Syringe tips slide from the front into the open foot of a hand dispenser. A spring at each side keeps the tip's flange down on its lip. Places in mm: x forward from the housing seam, y from mid-plane, z up from the foot.
- Flange: 26 in diameter, 4.5 thick, axis at x −4. Seated, its top is at z 10.5.
- Press it down with 5 to 10 N per spring, centred on y 12.2.
- Hold on to a housing ledge above the flange, from z 12.8 to 15.6, with a round nose at x 6.5. A slit 1.8 high lies over the ledge. The ledge's underside falls to z 12.6 at x −12.7.
- Ribs at both sides leave 3.7 at the front and 3.4 at the rear. They stop the flange about 0.15 above its seat at the rear and 0.25 at the front.
- The foot's wall curves in towards the rear: at x −12.7 it stands about 13.4 from mid-plane.
- The flange must enter without catching.
- No tools or screws at assembly.
- 40,000 a year.

The spring has to clip on, guide the flange in and press, all in a 3.4 mm lane. A 3 mm wide leaf of hard 301 strip, 0.3 mm thick, does this as one stamped and bent piece.

Its front end folds round the ledge's nose. The fold is about 0.3 mm narrower than the ledge, so it pinches and stays. From there the leaf slopes down as a lead-in to a flat belly beside the tip's axis, then rises until its tail rests under the ledge. The tail tapers to 1.4 mm.

The belly's underside is at z 9.95, so the flange lifts it by 0.55 mm. The flat flange bears on both ends of the belly, on average 4.95 mm inside the supports. As a simple beam of 16.9 mm span the leaf presses with 12 × 193,000 × 0.00675 × 0.55 / (4.95² × (3 × 16.9 − 4 × 4.95)) = 11.4 N, at about 625 MPa, which hard strip stands. But that is 1.4 N more than the 10 N allowed. Before the spring is made, its belly must be raised by 0.2 mm (FLANGE_SPRING_Z = 10.3); lifted by 0.35 mm, it then presses with 11.4 × 0.35 / 0.55 = 7 N. The ribs stop the flange before it can overbend the leaf. Inside bend radii are 1.2 mm, four thicknesses.

The part in build123d (millimetres):

```python
"""Flange spring. x and z are the housing's; y = 0 is the spring's own middle, which sits 12.2 to either side of the housing's mid-plane."""

from build123d import *

COVER_Z = 20
LEDGE_Z = 12.8
LEDGE_H = 2.8
SLIT_X = 0.3
NOSE_X = 6.5
FLANGE_SPRING_W = 3
FLANGE_SPRING_Z = 10.1
LEAF_T, BEND_R = 0.3, 4  # the leaves' strip; an inside bend radius is so many thicknesses
FLANGE_PATH = [(SLIT_X + 0.8, LEDGE_Z + LEDGE_H - 0.05), (NOSE_X + 0.15, LEDGE_Z + LEDGE_H + 0.2), (NOSE_X + 0.15, LEDGE_Z - 0.2), (4.2, LEDGE_Z - 0.05),
               (-0.5, FLANGE_SPRING_Z), (-7.5, FLANGE_SPRING_Z), (-12.7, LEDGE_Z - 0.33)]
TAIL_L, TAIL_W = 3, 1.4  # the tail narrows, and has room to slide in the foot's curve


def leaf(path, width, t=LEAF_T):
    """Spring strip bent along a path in x and z."""
    with BuildPart() as strip:
        with BuildLine(Plane.XZ) as line:
            FilletPolyline(*path, radius=(BEND_R + 0.5) * t)
        with BuildSketch(Plane(line.line @ 0, x_dir=(0, 1, 0), z_dir=line.line % 0)):
            Rectangle(width, t)
        sweep(path=line.line)
    return strip.part


end, half = FLANGE_PATH[-1][0], FLANGE_SPRING_W / 2
with BuildPart() as spring:
    add(leaf(FLANGE_PATH, FLANGE_SPRING_W))
    with BuildSketch():
        for s in (-1, 1):
            Polygon(*[(end - TAIL_L, s * (TAIL_W - half)), (end + TAIL_L, s * half), (end - TAIL_L, s * half)][::s], align=None)
    extrude(amount=COVER_Z, mode=Mode.SUBTRACT)

result = spring.part
```
